One side of a chip chute hangs from this part, under a 6 mm steel flange on a conveyor's head. The datum is the middle one of three M6 threads in the flange's underside; the others lie 165 mm before and behind it. The chute's cheek is upright, with its inner face 29 mm outboard of the threads; outboard is to the right, looking ahead. It hangs on an M6 screw 63 mm behind the datum and 16 mm below the flange. An arm and a brace share another M6 screw, 113 mm ahead and 23 mm below. Chute and chips put 75 N on this side, and a bin may knock the chute with 300 N. Wet chips fall close by. The flange is about 400 mm long. Make 200 a year.

Two faces at right angles, one under the flange and one beside the cheek, call for an angle. Bent from 3 mm S235, it can have its holes laser-cut in the flat, true to each other, and is then zinc-plated against the wet.

The top leg is 40 mm wide and reaches 11 mm past the screw line. The side leg is 32 mm deep and leaves 9 mm of metal below the centre of the lower hole. The length of 394 mm follows the flange.

With 375 N acting 29 mm outboard of the screws, the top leg bends under 10.9 Nm. Even if only a quarter of its length works, less a screw hole, that is about 80 MPa. Sideways knocks are still to be tested on the whole chute.

All five screw holes are 6.6 mm. Three further holes of 5 mm lie in the side leg.

CAD program (OpenSCAD, mm):

```openscad
// Far chute rail.
// The origin is the conveyor's; the brief's datum lies at (-237, -495, 1507). Outboard is -x, ahead is -y, and z points up.

$fn = 96;

CLEAR_6 = 6.6;  // clearance hole for an M6 screw, ISO 273
SHEET = 3;
HALF = 212;  // half of the width outside
HEAD_Z = 1507;  // underside of the head
FLANGE_W = 50;
FLANGE_X = HALF + FLANGE_W / 2;
CHUTE_RAIL_SCREWS = [-660, -495, -330];
CHUTE_X = 266;
HANGER_PIN = [-432, 1491];
ARM_AT = [-423, 1413];
ARM_ANGLE = 159;
ARM_BRACE = 198;
CHUTE_RAIL_Y = [-692, -298];
CHUTE_RAIL_W = 40;
CHUTE_RAIL_H = 32;
SPARE_RAIL_HOLES = [-675, -495, -315];
eps = 0.01;

function polar(radius, angle, centre = [0, 0]) =
    centre + radius * [cos(angle), sin(angle)];

BRACE_TOP = polar(ARM_BRACE, ARM_ANGLE, ARM_AT);

// The section of the folded sheet in (x, z), with one thickness as the bend's inside radius.
module folded() {
    module core() {
        translate([CHUTE_X - 2 * SHEET - CHUTE_RAIL_W, HEAD_Z - 2 * SHEET - CHUTE_RAIL_H])
            square([CHUTE_RAIL_W, CHUTE_RAIL_H]);
    }
    intersection() {
        translate([CHUTE_X - CHUTE_RAIL_W, HEAD_Z - CHUTE_RAIL_H])
            square([CHUTE_RAIL_W, CHUTE_RAIL_H]);
        difference() {
            offset(r = 2 * SHEET) core();
            offset(r = SHEET) core();
        }
    }
}

// Holes through the upright leg, at (y, z).
module leg_holes(diameter, places) {
    for (p = places)
        translate([CHUTE_X - SHEET - eps, p[0], p[1]])
            rotate([0, 90, 0])
                cylinder(d = diameter, h = SHEET + 2 * eps);
}

// Angle under the outlet flange. The cheek hangs on it, and arm and brace are bolted to it further forward.
module near_chute_rail() {
    difference() {
        translate([0, CHUTE_RAIL_Y[1], 0])
            rotate([90, 0, 0])
                linear_extrude(CHUTE_RAIL_Y[1] - CHUTE_RAIL_Y[0])
                    folded();
        for (y = CHUTE_RAIL_SCREWS)
            translate([FLANGE_X, y, HEAD_Z - SHEET - eps])
                cylinder(d = CLEAR_6, h = SHEET + 2 * eps);
        leg_holes(CLEAR_6, [BRACE_TOP, HANGER_PIN]);
        leg_holes(5, [for (y = SPARE_RAIL_HOLES) [y, HANGER_PIN[1]]]);
    }
}

mirror([1, 0, 0])
    near_chute_rail();
```
